- Upper link of a ceiling-hung robot; 200 a year. It hangs on the shoulder reducer and carries the elbow column 235 mm away.
- Datum: shoulder axis, and a level 67 mm below the base housing.
- Reducer: output face at 43 mm, 85 mm across, twelve M4 on 76 mm. Below it, an input bearing 52 × 7 mm at 35 mm and a 47 × 4 mm seal.
- A 27 mm cable tube ends at 25.5 mm and must be centred. Nine lines run on to the column and need access.
- Column: 92 mm head, face at 3 mm, eight M4 on 83 mm, 4 mm dowel.
- Crash buffer: lies crosswise 74 mm out, 82 mm long, between plates 36 × 20 × 4.76 mm standing on edge, each with an 8 × 8 mm tongue low on its elbow side. It passes on 9 kN and must reach to 65 mm.
- Drive peak 98 N m; 105 N upward at 500 mm.
- The tool shaft passes below, up to −7 mm.
- Zero pin: 6 mm, goes up through the arm into the base, 44 mm out and 45 mm to the right as seen from shoulder to elbow.
- Cable fittings: a clamp on two M3, 60 mm apart, 137 mm out; two connectors 176 mm out, each on two M3, 18 mm apart.
- Earth: two M4 screws for ring tags, 124 mm out and 37 mm to either side. The column is earthed through the face that it meets.

Bearing seat, reducer spigot and column recess must line up, so I mill the arm from a 6061 billet. The arm is 56 mm deep and 104 mm wide, and swells to 120 mm round the reducer and 108 mm round the column. Paint is masked off the fits, the column's face and the seats of the two earth tags, because paint there would break the earth path.

The cables leave the tube under the reducer, so a 58 mm wide channel runs there from below. Farther out, a room with 6 mm walls opens from above. The two overlap between 110 and 124 mm, where the harness climbs through. Both have seats for flush lids. A small boss with a 27.4 mm bore centres the tube.

The buffer's pocket is 90 mm long, 1.5 mm less than buffer and plates, so that they sit tight. It is 10.5 mm deep, which stands the plates up to 65.5 mm. Its end walls are 7 mm thick. With 9 kN at the upper edge, spread over 57 mm at the root, they see 9,000 × 10.5 / (57 × 7² / 6) = 203 MPa. That is close enough to yield to need a crash test.

The part in FreeCAD (millimetres):

```python
"""First arm."""

import math
import FreeCAD as App
import Part
from FreeCAD import Vector


class Holes:
    """A pattern of holes that start in the face at z and run along way (-1: down)."""

    def __init__(self, at, z, d, depth, way=-1, kind="plain"):
        self.at = at
        self.z = z
        self.d = d
        self.depth = depth
        self.way = way
        self.kind = kind  # plain, reamed or tapped (blind)


class Reducer:
    """Hat-type strain-wave reducer with its crossed-roller bearing; z = 0 is the flexspline's brim."""

    def __init__(self, ring_h, inner_d, spline_h, inner_pcd):
        self.ring_h = ring_h
        self.inner_d = inner_d
        self.spline_h = spline_h
        self.inner_pcd = inner_pcd


def ring(pcd, count, start=0, centre=(0, 0)):
    turns = [math.radians(start + 360 * k / count) for k in range(count)]
    return [(centre[0] + pcd / 2 * math.cos(t), centre[1] + pcd / 2 * math.sin(t)) for t in turns]


def both(*places):
    """Each place and its mirror image across the arm's middle plane."""
    return [(x, side * y) for x, y in places for side in (1, -1)]


PITCH = {3: 0.5, 4: 0.7, 5: 0.8, 6: 1.0, 8: 1.25}
CLEAR = {3: 3.4, 4: 4.5, 5: 5.5, 6: 6.6, 8: 9.0}
G6_OVER = 0.02
LEAD_IN = 0.5
ARM1 = 235
CEILING = 568
BASE_H = 149
NECK = 11
ARM1_H = 56
BASE_Z = CEILING - BASE_H
ARM1_Z = BASE_Z - NECK - ARM1_H
SHOULDER_Z = BASE_Z + 11  # brim of the shoulder reducer
ZERO_D = 6
SHOULDER_ZERO = [(-44, 45)]
SIZE_25 = Reducer(ring_h=18, inner_d=85, spline_h=13, inner_pcd=76)
BRIM = 3
B6808 = (40, 52, 7)
SHOULDER_SEAL = (40, 47, 4)
INPUT_SEAT, SHOULDER_LIP = B6808[1] + G6_OVER, 44
SHOULDER_SEAL_DEPTH = B6808[2] + SHOULDER_SEAL[2] + 0.5
TUBE_D = 27
ARM1_R, SHOULDER_R, ELBOW_R, ARM1_BLEND, ARM1_WALL = 52, 60, 54, 30, 6
LID_SEAT = 2
LOW_SEAT = 3.1
SPLINE_SEAT = SHOULDER_Z - ARM1_Z - BRIM - 1 - SIZE_25.ring_h - SIZE_25.spline_h
ARM1_BEARING = SPLINE_SEAT - 1 - B6808[2]
ARM1_ROOF, ARM1_FLOOR, ARM1_PAD = 28, 10, 15
ARM1_LID_END, ARM1_ROOM_END, ARM1_PAD_END, CHANNEL_END, CHANNEL_W = -95, -110, -144, -124, 58
SHOULDER_ROOM, COLUMN_WAY = 44, 60
TUBE_RUN, TUBE_BOSS, TUBE_BOSS_LOW, TUBE_BOSS_TOP = TUBE_D + 0.4, 48, ARM1_ROOF - 2, ARM1_ROOF + 1
TOP_LID_SCREWS = [(-ARM1 - 46, 0)] + both((-ARM1 + 11, 46), (-160, 46), (ARM1_ROOM_END + 4, 38))
LOW_LID_SCREWS = [(48, 0)] + both((0, 48), (CHANNEL_END + 14, 34))
COLUMN_HEAD = 92
COLUMN_PILOT = 3
COLUMN_PCD = 83
CLAMP_X, CLAMP_PITCH = ARM1_PAD_END + 7, 60
ARM_EARTHS = both((CHANNEL_END, 37))
BUFFER_X = -74
BUFFER_PLATE, TONGUE = (36, 20), (8, 8)  # length and height
POCKET_L, POCKET_FLOOR, POCKET_PLAY, RELIEF_D = 90, 45.5, 0.4, 3.5  # the pocket's sides guide the plates
ZERO_FIT = 16  # the reamed length of the zero pin's hole
JOINER_X = -176
JOINER_Y = 31
JOINER_PITCH = 18
JOINER_SCREWS = both((JOINER_X, JOINER_Y - JOINER_PITCH / 2), (JOINER_X, JOINER_Y + JOINER_PITCH / 2))
ARM1_HOLES = [
    Holes(ring(SIZE_25.inner_pcd, 12), SPLINE_SEAT, CLEAR[4], SPLINE_SEAT - ARM1_ROOF),
    Holes(TOP_LID_SCREWS, ARM1_H - LID_SEAT, 3, 8, kind="tapped"),
    Holes(SHOULDER_ZERO, ARM1_H, ZERO_D, ZERO_FIT + 1, kind="reamed"),
    Holes(SHOULDER_ZERO, 0, ZERO_D + 1, ARM1_H - ZERO_FIT, 1),
    Holes(ring(COLUMN_PCD, 8, 22.5, (-ARM1, 0)), COLUMN_PILOT, CLEAR[4], ARM1_FLOOR - COLUMN_PILOT, 1),
    Holes([(-ARM1 + COLUMN_PCD / 2, 0)], COLUMN_PILOT, 4.1, ARM1_FLOOR - COLUMN_PILOT, 1),
    Holes(LOW_LID_SCREWS, LOW_SEAT, 3, 8, 1, "tapped"),
    Holes(ARM_EARTHS, ARM1_PAD, 4, 7.6, kind="tapped"),
    Holes(JOINER_SCREWS, ARM1_FLOOR, 3, 5.5, kind="tapped"),
]
CLAMP_HOLES = Holes(both((CLAMP_X, CLAMP_PITCH / 2)), ARM1_PAD, 3, 7, kind="tapped")


def wrap(*circles):
    """The face inside a string drawn round circles (x, y, radius), given anticlockwise.

    The string passes a circle of negative radius on its other side, clockwise.
    """
    normals = []
    for (x, y, r), (u, v, s) in zip(circles, circles[1:] + circles[:1]):
        lean = round((r - s) / math.hypot(u - x, v - y), 12)  # 1 or -1 where the circles touch
        normals.append(math.atan2(v - y, u - x) - math.acos(lean))

    def on(c, t):
        return Vector(c[0] + c[2] * math.cos(t), c[1] + c[2] * math.sin(t), 0)

    edges = []
    for k, circle in enumerate(circles):
        come, go = normals[k - 1], normals[k]
        if circle[2] > 0:
            middle = come + (go - come) % math.tau / 2
        else:
            middle = come - (come - go) % math.tau / 2
        edges.append(Part.Arc(on(circle, come), on(circle, middle), on(circle, go)).toShape())
        start, end = on(circle, go), on(circles[(k + 1) % len(circles)], go)
        if (end - start).Length > 1e-6:
            edges.append(Part.LineSegment(start, end).toShape())
    return Part.Face(Part.Wire(edges))


def pocket(face, low, high):
    return face.translated(Vector(0, 0, low)).extrude(Vector(0, 0, high - low))


def drill(*patterns):
    tools = []
    for h in patterns:
        way = Vector(0, 0, h.way)
        for x, y in h.at:
            tools.append(Part.makeCylinder(h.d / 2, h.depth, Vector(x, y, h.z), way))
            if h.kind == "tapped":
                core = round(h.d - PITCH[h.d], 1)
                tools.append(Part.makeCylinder(core / 2, h.depth + 3 * PITCH[h.d], Vector(x, y, h.z), way))
    return tools


def bore(d, low, high, x=0):
    return Part.makeCylinder(d / 2, high - low, Vector(x, 0, low))


def lead_in(d, z, way, x=0):
    """Chamfers the mouth, at z, of a bore that runs along way."""
    return Part.makeCone(d / 2 + LEAD_IN, d / 2, LEAD_IN, Vector(x, 0, z), Vector(0, 0, way))


def arm1_plan():
    y = ARM1_R + ARM1_BLEND
    right = -math.sqrt((SHOULDER_R + ARM1_BLEND) ** 2 - y ** 2)
    left = -ARM1 + math.sqrt((ELBOW_R + ARM1_BLEND) ** 2 - y ** 2)
    return wrap(
        (0, 0, SHOULDER_R),
        (right, y, -ARM1_BLEND),
        (left, y, -ARM1_BLEND),
        (-ARM1, 0, ELBOW_R),
        (left, -y, -ARM1_BLEND),
        (right, -y, -ARM1_BLEND),
    )


def arm1_lid_seat():
    """The arm's outline drawn in by 2, from the elbow to the lid's end."""
    half, end, corner = ARM1_R - 2, ARM1_LID_END, 7
    return wrap((-ARM1, 0, half), (end - corner, corner - half, corner), (end - corner, half - corner, corner))


def arm1_room(end=ARM1_ROOM_END):
    """The room inside the arm's wall, with bosses left round the lid's screws."""
    half, corner, boss, blend = ARM1_R - ARM1_WALL, 7, 4, 6.5
    run = math.sqrt((boss + blend) ** 2 - blend ** 2)
    side = [(end - corner, half - corner, corner)]
    for x, y in sorted(TOP_LID_SCREWS, reverse=True):
        if x < end and y > 0:
            side += [(x + run, y - blend, blend), (x, y, -boss), (x - run, y - blend, blend)]
    side.append((-ARM1, 0, half))
    # blend between the elbow's round wall and the boss at its far end
    reach = half - blend
    along = (reach ** 2 - (boss + blend) ** 2 + half ** 2) / (2 * half)
    side.append((-ARM1 - along, math.sqrt(reach ** 2 - along ** 2), blend))
    return wrap(*side, (-ARM1 - half, 0, -boss), *[(x, -y, r) for x, y, r in reversed(side)])


def keyhole(radius, end, width, corner):
    """A round room with a channel that runs to the left of it."""
    blend = 8
    y = width / 2 + blend
    x = -math.sqrt((radius + blend) ** 2 - y ** 2)
    return wrap(
        (0, 0, radius),
        (x, y, -blend),
        (end + corner, width / 2 - corner, corner),
        (end + corner, corner - width / 2, corner),
        (x, -y, -blend),
    )


def shoulder_room():
    return keyhole(SHOULDER_ROOM, CHANNEL_END, CHANNEL_W, 7)


def shoulder_lid_seat():
    return keyhole(SHOULDER_ROOM + 9, CHANNEL_END - 4, CHANNEL_W + 20, 7)


def buffer_room():
    width, sunk = BUFFER_PLATE[0] + TONGUE[0] + POCKET_PLAY, 2 / 3 * RELIEF_D
    x, height = BUFFER_X - TONGUE[0] / 2, ARM1_H - POCKET_FLOOR
    room = Part.makeBox(width, POCKET_L, height, Vector(x - width / 2, -POCKET_L / 2, POCKET_FLOOR))
    reliefs = []  # reliefs for the plates' corners
    for i in (-1, 1):
        for j in (-1, 1):
            place = Vector(x + i * (width - sunk) / 2, j * (POCKET_L - sunk) / 2, POCKET_FLOOR)
            reliefs.append(Part.makeCylinder(RELIEF_D / 2, height, place))
    return room.multiFuse(reliefs).removeSplitter()


arm = arm1_plan().extrude(Vector(0, 0, ARM1_H))
for tool in [
    pocket(arm1_lid_seat(), ARM1_H - LID_SEAT, ARM1_H),
    pocket(arm1_room(), ARM1_PAD, ARM1_H),
    pocket(arm1_room(ARM1_PAD_END), ARM1_FLOOR, ARM1_H),
    buffer_room(),
    pocket(shoulder_lid_seat(), 0, LOW_SEAT),
    pocket(shoulder_room(), 0, ARM1_ROOF),
]:
    arm = arm.cut(tool)

tube_boss = Part.makeCylinder(TUBE_BOSS / 2, ARM1_ROOF - TUBE_BOSS_LOW, Vector(0, 0, TUBE_BOSS_LOW))
arm = arm.fuse(tube_boss).removeSplitter()

for tool in [
    bore(SIZE_25.inner_d, SPLINE_SEAT, ARM1_H),
    bore(INPUT_SEAT, ARM1_BEARING, SPLINE_SEAT),
    bore(SHOULDER_SEAL[1], ARM1_BEARING + B6808[2] - SHOULDER_SEAL_DEPTH, SPLINE_SEAT),
    bore(SHOULDER_LIP, TUBE_BOSS_TOP, SPLINE_SEAT),
    bore(TUBE_RUN, TUBE_BOSS_LOW, TUBE_BOSS_TOP),
    bore(COLUMN_HEAD, 0, COLUMN_PILOT, -ARM1),
    bore(COLUMN_WAY, 0, ARM1_FLOOR, -ARM1),
    lead_in(SIZE_25.inner_d, ARM1_H, -1),
    lead_in(INPUT_SEAT, SPLINE_SEAT, -1),
    lead_in(TUBE_RUN, TUBE_BOSS_TOP, -1),
    lead_in(COLUMN_HEAD, 0, 1, -ARM1),
] + drill(*ARM1_HOLES, CLAMP_HOLES):
    arm = arm.cut(tool)

result = arm.removeSplitter()
Part.show(result)
```
